Two lead batteries lie side by side on the floor of a rough-terrain robot and must not jump. This part holds them down from above.

- Together the batteries are 362 mm long, 167 mm wide and 77 mm high, and weigh 10.2 kg.
- Two long M5 screws run from this part down through the floor, beside the batteries' ends, 374 mm apart, on the middle line.
- The terminals begin 69 mm to one side of that line and must stay clear.
- Electronics housings leave 430 mm of length; the cover is 32 mm above the batteries.
- A jolt can push up with 200 N, spread along both batteries.
- Battery height varies a little between makes, and site staff replace them.
- Ten a year.

A plain flat bar across both batteries can do the job if it is thick enough, since the long screws take up small differences in height. Spread over 374 mm, 200 N bends it with 200 × 0.374 / 8 = 9.4 N m. A section of 25 x 4 mm has 67 mm³, so the stress would be 140 MPa, which 6061-T6 carries. At 3 mm it would be 250 MPa, close to yield. But a 4 mm bar is springy: it would bow about 15 mm if that load lasted, strong enough but too limp to keep the batteries from jumping. So the bar is 10 mm thick, which cuts the bow to 15 × (4 / 10)³ = 1 mm and the stress to 140 × (4 / 10)² = 22 MPa. The floor sheet that holds the screws gives a little too, so how far the batteries lift in a brief jolt is to be tested.

Bar and batteries take up 87 mm of each screw before it reaches floor and nut, so the designer of the fastenings is asked for M5 x 100 instead of M5 x 90. Above their 5 mm heads 17 mm stay free below the cover, and the designer of the wiring is asked to lay the leads that cross the bar in that space.

The 25 mm width stays far from the terminals. A length of 396 mm leaves 11 mm beyond each screw's centre and fits between the housings. Two 5.5 mm holes give the screws some play.

Ten a year justify nothing beyond a saw and a drill.

The model, in build123d:

```python
"""Battery bar. Its two long screws clamp the batteries to the floor, whatever their height."""

from build123d import *

CLEAR = {3: 3.4, 4: 4.5, 5: 5.5, 6: 6.6, 8: 9}   # clearance holes
BAR_L, BAR_W, BAR_T, BAR_SCREW_X = 396, 25, 10, 187   # thick enough to bow only 1 mm in a jolt
UP = (Align.CENTER, Align.CENTER, Align.MIN)


def pair(at, pitch):
    return [(at[0] - pitch / 2, at[1]), (at[0] + pitch / 2, at[1])]


BAR_HOLES = pair((0, 0), 2 * BAR_SCREW_X)

with BuildPart() as bar:
    Box(BAR_L, BAR_W, BAR_T, align=UP)
    with Locations(*BAR_HOLES):
        Hole(CLEAR[5] / 2)

result = bar.part
```
